- Toothed wheel of a robot joint's holding brake. A sprung pin drops between its teeth when power fails.
- Datum: the motor shaft's axis.
- It sits loose on a shaft seat of 29.96 mm, between two friction washers 30 to 38 mm across, pressed by 280 N. It must be able to slip between them.
- The pin is 5 mm thick and moves radially. Its tip stands at a radius of 23.5 mm when pulled back, and at 21 when dropped.
- The pin's spring is weak, under 1 N, so the star must not push it out.
- The shaft turns 101 times for one turn of the joint, which may sink by 1° at most.
- Blow at full speed: 1,500 N.
- Dry, inside the joint. 300 a year.

A pin held by less than 1 N can't resist any wedge. So each tooth's flank is drawn parallel to the pin's side where they meet, and the teeth grow wider outward. The blow then goes across the pin and not along it.

Four teeth let the shaft turn 90° at most before one catches, which is 90/101 = 0.9° at the joint. The tips reach a radius of 23 mm, 0.5 clear of the drawn pin, and the dropped pin bites 2 mm. The hub's 19.5 mm radius covers the washers and stays clear of the pin.

At 1.5 mm thick, a tooth about 5.3 mm wide at its root bends under 1,500 N x 2.5 mm / 7 mm³ = 540 MPa. Soft steel would yield, so I take stainless 420, laser cut and hardened to 48 HRC. Its bore is ground afterwards to 30 mm, and the roots have 1.2 mm fillets.

The model, in FreeCAD:

```python
"""Large brake star. It lies loose on the rotor shaft between two sprung washers, and slips once the pin has caught a tooth.
At a friction of 0.15 to 0.3 the joint slips at 140 to 275 N m; its reducer bears 284.
Each flank lies along the side of the pin, and cannot push it back. At full speed the star strikes the pin with 1,500 N, which the pin's guide takes."""

import math
import FreeCAD as App
import Part
from FreeCAD import Vector

STAR_T = 1.5
STAR_TEETH = 4
BRAKE_PIN = 5
bearing = (30, 42, 7)
star_d = 46
tooth = 15
clutch_d = 38

lean, root, tip = math.radians(tooth), bearing[0] / 2, star_d / 2
flank = [(x, x * math.tan(lean) - BRAKE_PIN / 2 / math.cos(lean)) for x in (root, tip + 1)]

points = [Vector(x, -y, 0) for x, y in flank] + [Vector(x, y, 0) for x, y in flank[::-1]]
blade = Part.Face(Part.makePolygon(points + points[:1])).extrude(Vector(0, 0, STAR_T))
blades = [blade.rotated(Vector(0, 0, 0), Vector(0, 0, 1), i * 360 / STAR_TEETH) for i in range(STAR_TEETH)]
star = Part.makeCylinder(clutch_d / 2 + 0.5, STAR_T).multiFuse(blades).removeSplitter()

# upright edges where the flanks meet the disc
corners = [
    e for e in star.Edges
    if abs(e.CenterOfMass.z - STAR_T / 2) < 1e-4 and math.hypot(e.CenterOfMass.x, e.CenterOfMass.y) < tip
]
star = star.makeFillet(1.2, corners)

# the seam of the outer cylinder is turned into a gap between the teeth
outer = Part.makeCylinder(tip, STAR_T).rotated(Vector(0, 0, 0), Vector(0, 0, 1), 180 / STAR_TEETH)
star = star.common(outer)
star = star.cut(Part.makeCylinder(root, STAR_T))

result = star
Part.show(result)
```
